This is the first arm of a two-part swinging wall lamp. It joins two upright round bodies and hides the wires between them.

- The bodies are 17 mm across and their axes are parallel, 185 mm apart.
- Each has a side hole on the common centre line, with a 10 mm, 27-per-inch straight thread. Each also has a 7.3 mm upright wire bore, which the arm must not enter.
- The second body also has a wiring hole from below, 12.1 mm across and 12.7 mm over its thread, which ends 3.5 mm under the centre line. Its plug stops 5.5 mm under that line.
- A sleeve of wires, 4.8 mm across, is drawn through and must not be cut.
- Bending reaches 8.8 N m where the arm enters the first body, 8.5 mm from its axis.
- Twist reaches 2 N m, either way, and the joints must not unscrew.
- Indoors, painted blue-grey.
- 20,000 a year.

The thread decides the tube. Cut on a 10 mm outside diameter, it leaves about 8.85 mm at its root, just where bending is greatest. With a 1.5 mm wall the bore is 7 mm, and 8.8 N m gives 213 MPa. A 1.0 mm wall would give about 390 MPa, beyond the 355 MPa yield of S355. So it is stock S355 tube, 10 × 1.5, and the 7 mm bore still passes the sleeve easily.

It is sawn to 177 mm, so each end stops 4 mm from its body's axis, 0.35 mm clear of the wire bore. In the second body its lower edge stands in the wiring hole, 0.5 mm above the plug. Each end has 5 mm of thread and is chamfered outside to start it, and inside to spare the wires.

A thread alone would unscrew under twist. Soft solder locks it: 2 N m over 2.9 mm of thread, its shortest side in the first body, is about 4 MPa of shear. In the second, the wiring hole cuts the thread to about 2.2 mm at the bottom, but it still averages over 3 mm, so the shear is no higher. Paint follows soldering.

CAD program (CadQuery, mm):

```python
"""Inner tube, along z. Its end in the first body is at z = 0, 4 mm from that body's axis."""

import cadquery as cq

EDGE = 0.4
LEAD = 0.3
INNER_ARM = 185
TUBE_D = 10
TUBE_WALL = 1.5
TUBE_END = 4
d = TUBE_D
length = INNER_ARM - 2 * TUBE_END

tube = (
    cq.Workplane("XY")
    .circle(d / 2)
    .extrude(length)
    .edges("%CIRCLE")
    .chamfer(EDGE)
    .faces(">Z")
    .workplane()
    .hole(d - 2 * TUBE_WALL)
    .edges("%CIRCLE")
    .edges(cq.selectors.RadiusNthSelector(0))
    .chamfer(LEAD)  # spares the wires
)

result = tube
```
